The dummy gun of a classroom tank ends in a blunt muzzle. It is the vehicle's foremost point, so it meets walls first.

1. It fits over the end of an ABS tube, 9 mm outside and 7 mm inside, and is fixed there for good.
2. Its front face ends 1.5 mm beyond the tube's end.
3. It takes a head-on knock of 20 N and passes it to the tube's end.
4. The tube stands 105 mm out from a card turret, so every gram counts.
5. From the front it shows a gun's bore; nothing is ever fired. No sharp edges.
6. Needed: 3,000 a year.

Weight at the end of a long tube pulls on the card, so the block is a shell. It measures 20 x 17 x 20 mm but weighs about 2.5 g, against nearly 7 g solid.

It is moulded in ABS, like the tube, so cement or hot glue holds it. The back is open for the core, and the walls are about 1.3 mm.

A collar inside grips the last 8.5 mm of the tube. It narrows from 9.2 to 9.04 mm, so the tube starts easily and ends snug. The tube bottoms on the 1.5 mm front wall, and 20 N on its 25 mm² end is 0.8 MPa, so the glue needn't take the knock.

A 5 mm hole in the front shows as the bore and is smaller than the tube's inside, so the tube's edge stays hidden. The front edges are rounded by 0.6 mm.

The model, in CadQuery:

```python
"""Muzzle. z = 0 is its open back."""

import cadquery as cq

DRAFT = 0.6
WALL = 1.5
BARREL_D = 9
MUZZLE_W, MUZZLE_H, MUZZLE_L, MUZZLE_BORE = 20, 17, 20, 5


def rounded(width, height, radius):
    """A rectangle with round corners."""
    return cq.Sketch().rect(width, height).vertices().fillet(radius)


def turned(profile):
    """A half section of (r, z) points, revolved about z."""
    return cq.Workplane("XZ").polyline(profile).close().revolve(360, (0, 0, 0), (0, 1, 0))


room, r = MUZZLE_L - WALL, BARREL_D / 2
muzzle = (
    cq.Workplane("XY")
    .placeSketch(rounded(MUZZLE_W, MUZZLE_H, 1.2))
    .extrude(MUZZLE_L, taper=DRAFT)
    .faces(">Z")
    .edges()
    .fillet(0.6)
)
# cored from behind, round a socket for the barrel
core = (
    cq.Workplane("XY")
    .placeSketch(rounded(MUZZLE_W - 2.6, MUZZLE_H - 2.6, 0.6))
    .extrude(room, taper=DRAFT)
)
socket = turned([(r + 0.4, 10), (r + 1.2, 10), (r + 1.3, room), (r + 0.02, room), (r + 0.11, 10.5)])
bore = cq.Workplane("XY").circle(MUZZLE_BORE / 2).extrude(2 * MUZZLE_L)

result = muzzle.cut(core).union(socket).cut(bore)
```
